This spindle opens and shuts the drain valve of a water bath. Distances in mm from the valve's seat, outward along the axis, with the valve shut.

- Seat: a 5.6 hole in the floor of a pocket 9 wide and 1.6 deep. The chamber beyond is 13.8 wide, with a side outlet at 5.
- The spindle carries a rubber washer, 8 x 3 and 2 thick, to be squeezed 0.4 and no more, however hard the knob is turned.
- Bonnet: 10 bore from 10 to 21, then an M8 x 1 internal thread to 29. An O-ring, 7 x 1.5, seals in the bore.
- Knob: 28 across, with a 5.93 bore from 30 to 35.7, pressed on last from outside. Fingers give up to 20 N at its rim.
- Fully open within three turns, against a stop; the spindle must not come out.
- Water up to 100 °C.
- 3,000 a year.

Everything sits on one axis, so the stem is turned in one piece, from free-cutting stainless steel 303 that stands hot water.

At the inner end a 3 mm pin with a 4 mm head holds the washer. Above it a 10.4 mm disc lands on the pocket's rim and limits the squeeze to 0.4 mm, or 20%.

Three turns of the M8 x 1 thread lift the washer 3 mm. That opens about 30 mm² around its edge, more than the seat hole's 25 mm². Two turns would open only 13 mm². Then the shoulder of the 9.9 mm piston meets the end of the bonnet's bore.

The piston's groove is 7.5 mm in diameter, which squeezes the O-ring by 17%. A 5 mm neck between piston and disc leaves the water room to reach the side outlet. A relief 1.5 mm wide ends the thread.

The 6 mm knurled end passes through the bonnet's thread from inside and then takes the knob. Even if the 5 mm neck took the whole 20 N x 14 mm, it would see only 11 MPa.

CAD program (OpenSCAD, mm):

```openscad
// Stem, with the valve shut. z points outward from the outside of the bath's front wall; the valve's seat, the brief's datum, is at z = -22.

$fn = 96;

KNOB_H = 10;
KNOB_GAP = 4.5;
CAP_T = 0.8;
STEM_D = 8;
KNURL_D = 6;
PISTON_D = 10;
PISTON_Z = -4;
GROOVE_D = 7.5;
GROOVE_W = 2;
BONNET_H = 7;
PISTON_END = -8.5;
RELIEF_W = 1.5;
SEAT_Z = -22;
DISC_D = 10.4;
WASHER_T = 2;
WASHER_HOLE = 3;
SEAT_SET = 0.4;
WASHER_Z = SEAT_Z - SEAT_SET;
DISC_Z = WASHER_Z + WASHER_T;  // the disc lands on the rim of the washer's pocket, which limits the squeeze

// A round body about z from its half section [radius, z].
module turned(points) {
    rotate_extrude()
        polygon(points);
}

STEM_END = KNOB_GAP + KNOB_H - CAP_T - 0.3;
HUB_Z = BONNET_H + 1;
GROOVE_Z = PISTON_Z - 1.2;
STEM = [
    [0, STEM_END],
    [KNURL_D / 2 - 0.5, STEM_END],
    [KNURL_D / 2, STEM_END - 0.5],
    [KNURL_D / 2, HUB_Z],
    [STEM_D / 2 - 0.8, HUB_Z],
    [STEM_D / 2, HUB_Z - 0.8],
    [STEM_D / 2, PISTON_Z + RELIEF_W],
    [3.3, PISTON_Z + RELIEF_W],
    [3.3, PISTON_Z],
    [PISTON_D / 2 - 0.05, PISTON_Z],
    [PISTON_D / 2 - 0.05, GROOVE_Z],
    [GROOVE_D / 2, GROOVE_Z],
    [GROOVE_D / 2, GROOVE_Z - GROOVE_W],
    [PISTON_D / 2 - 0.05, GROOVE_Z - GROOVE_W],
    [PISTON_D / 2 - 0.05, PISTON_END],
    [2.5, PISTON_END],
    [2.5, DISC_Z + 1.5],
    [DISC_D / 2, DISC_Z + 1.5],
    [DISC_D / 2, DISC_Z],
    [WASHER_HOLE / 2, DISC_Z],
    [WASHER_HOLE / 2, WASHER_Z],
    [2, WASHER_Z],
    [2, WASHER_Z - 1],
    [0, WASHER_Z - 1]
];

turned(STEM);
```
